The small rollers on a toy's mecanum wheels have a soft tyre, and need a hard inside that carries it and turns easily.

- Turns on a fixed steel pin, 2.0 mm across, greased once.
- Runs between two fixed faces 31.6 mm apart, square to the pin.
- The tyre is a thermoplastic elastomer, 30 mm long, barrel-shaped: 14 mm across at the middle, 10.2 at the ends. It must not creep round or off.
- The tyre has lengthwise grooves 0.8 mm deep.
- The tyre must not touch the end faces.
- Load: 2.2 N of weight, up to 3.1 N endways.
- 840,000 a year, so material and moulding time count.

The tyre has to stay on without glue, so I choose polypropylene, to which the elastomer bonds when it is moulded over the core. The outside is a barrel, 10.6 mm at the middle and 8.6 at the ends. It leaves 1.7 mm of tyre at the crown, enough below the grooves, and 0.8 mm at the ends.

A solid core would cool slowly and sink. A ring is cored out 14.5 mm deep from each end, which leaves an outer shell and an inner sleeve joined by a 1 mm web in the middle. At this volume the saving in cooling time matters, and eight fit in one mould.

The sleeve is 31 mm long and stands 0.5 mm proud of the tyre at each end. Only this small ring touches the end faces, with 0.6 mm of total float. The bore is 2.1 mm at its middle and widens to 2.4 at the ends, where two core pins draw out. The roller can rock slightly on its pin, by about 0.2 mm at the ends.

CAD program (CadQuery, mm):

```python
"""Roller core. It runs greased on the steel pin, and carries the tyre out to its ends."""

import math
import cadquery as cq

DRAFT = 0.6
SLOPE = math.tan(math.radians(DRAFT))
ROLLER_L = 31
ROLLER_BORE = 2.1
TYRE_L = 30  # shorter than the sleeve, so that only the sleeve touches the end faces
CORE_D, CORE_END_D = 10.6, 8.6
CORE_POCKET = (4, 7.1, 14.5)  # ring cored out of each end: inside, outside, depth

half, (inside, outside, depth) = TYRE_L / 2, CORE_POCKET

# (radius, height) from the middle of the bore, round the sleeve and pocket, to the barrel's rim
upper = [
    (ROLLER_BORE / 2, 0),
    (ROLLER_BORE / 2 + ROLLER_L / 2 * SLOPE, ROLLER_L / 2),
    (inside / 2 - (ROLLER_L / 2 - half) * SLOPE, ROLLER_L / 2),
    (inside / 2 + depth * SLOPE, half - depth),
    (outside / 2 - depth * SLOPE, half - depth),
    (outside / 2, half),
    (CORE_END_D / 2, half),
]
lower = [(r, -z) for r, z in reversed(upper)]

result = (
    cq.Workplane("XZ")
    .polyline(upper)
    .threePointArc((CORE_D / 2, 0), lower[0])
    .polyline(lower[1:-1], includeCurrent=True)
    .close()
    .revolve(360, (0, 0, 0), (0, 1, 0))
)
```
